- Frames the touch screen and USB socket on an oven's control panel, and hides the cut edges of the sheet round them.
- Datum: the screen's centre, on the panel's front face (x right, y up, z toward the user).
- Panel: 1 mm painted steel, 145 mm wide, with the screen on its midline. Openings: 103 × 68 mm for the screen; 20 × 12 mm at (−7, −65) for the socket.
- 6.5 mm holes in the panel at (±57, ±31), (−22, −65) and (8, −65).
- The display is a 4.3 inch one, with a picture of about 95 × 54 mm.
- Display and socket lie behind the panel. Their glass and nose come through to z = 1.9. At each hole they have a pocket, 6.5 mm wide and open to z = −6.3, then a 3.2 mm screw hole from behind.
- The USB mouth is 12.5 × 5.1 mm.
- No screws may show. Fingers and wet cloths touch it daily.
- 1,500 a year.

With no screws allowed in front, the bezel itself becomes the nut. Six bosses on its back pass through the panel into the pockets of display and socket. Tapping screws, 2.9 mm, come from behind and pull bezel, panel and display together. The bosses end at z = −6, 0.3 mm short of the pockets' floors, to keep the clamping force off their tips.

The force goes into the panel right beside each boss, through four ribs, 1.2 mm thick, that reach 5 mm from its axis and stand on the panel at z = 0. Without them the bezel would stand only on its rim, 11 mm from the socket's bosses. Even a 2 mm plate held fast all round at that radius (E = 2,300 MPa, stiffness 1,760 N·mm) bends 200 × 11² / (16π × 1,760) = 0.27 mm under a screw's pull of about 200 N. So the front would land on the socket's nose, 0.1 mm below it, and could press on the glass too.

Outside the 6.5 mm hole, each rib has 1.75 mm of its length on the panel. The pull presses the four with 200 / (4 × 1.2 × 1.75) = 24 MPa, under half of the 50 MPa or so at which PC-ABS yields, and shortens their 2 mm by 2 × 24 / 2,300 = 0.02 mm. They stand at 45° to the bezel's sides, since a rib straight toward the rim would leave only 0.5 mm of mould steel between the two.

It is moulded in PC-ABS, which gives the bosses and the finished front in one shot. At 129 × 118 mm it covers every opening and hole and stays 8 mm inside the panel's sides. It is 4 mm high, with a 2 mm front that lies 0.1 mm over the glass.

The screen's opening widens toward the user at 20° a side, so a finger reaches the glass right up to the opening's edge. At the glass the opening is 95.7 × 55 mm, which leaves 0.5 mm round the picture at top and bottom; a height of 52.7 mm would hide about 0.6 mm of it at each. The USB opening is 13.5 × 6.5 mm. The outer sides lean 3° for draft, and the front edge is rounded to 1.2 mm.

The model, in build123d:

```python
"""Bezel. The origin is the middle of its back, on the panel's front face; the screen's centre is 19 mm above it."""

from build123d import *

BEZEL_W = 129
BEZEL_H = 118
BEZEL_T = 4
SCREEN_W, SCREEN_H, SCREEN_UP, USB_AT = 97, 56.3, 19, (-7, -46)
CUT, PM = Mode.SUBTRACT, (-1, 1)


def grid(w, h):
    return [(i * w / 2, j * h / 2) for j in PM for i in PM]


SCREEN_BOSSES = [(x, SCREEN_UP + y) for x, y in grid(114, 62)]
USB_BOSSES = [(USB_AT[0] + s * 15, USB_AT[1]) for s in PM]


def turned(*outline, mode=Mode.ADD):
    """Revolves an outline of (radius, z) about the z axis."""
    with BuildPart() as ring:
        with BuildSketch(Plane.XZ):
            Polygon(*outline, align=None)
        revolve(axis=Axis.Z)
    add(ring.part, mode=mode)


def pierce(place, sketch, reach=2):
    extrude(place * sketch, reach, both=True, mode=CUT)


def window(w, h, r=0):
    with BuildSketch() as opening:
        RectangleRounded(w, h, r) if r else Rectangle(w, h)
    return opening.sketch


with BuildPart() as bezel:
    extrude(window(BEZEL_W, BEZEL_H, 7), BEZEL_T, taper=3)
    fillet(bezel.faces().sort_by(Axis.Z)[-1].edges(), 1.2)
    extrude(window(BEZEL_W - 4, BEZEL_H - 4, 5), BEZEL_T - 2, mode=CUT)
    extrude(Pos(0, SCREEN_UP, 1) * window(SCREEN_W - 2, SCREEN_H - 2, 1), BEZEL_T, taper=-20, mode=CUT)
    extrude(Pos(0, -20, BEZEL_T - 0.5) * window(SCREEN_W + 2, 19, 3), 1, mode=CUT)
    pierce(Pos(*USB_AT, BEZEL_T), window(13.5, 6.5, 1), 3)
    with Locations(*SCREEN_BOSSES, *USB_BOSSES):
        turned((1.15, -6), (2.85, -6), (3, BEZEL_T - 2), (1.05, BEZEL_T - 2))
    with BuildSketch():  # four ribs round each boss lead its screw's pull into the panel
        with Locations(*SCREEN_BOSSES, *USB_BOSSES):
            for angle in (45, 135):
                Rectangle(10, 1.2, rotation=angle)
            Circle(2, mode=CUT)  # keeps the screw's hole open
    extrude(amount=BEZEL_T - 2)

result = bezel.part
```
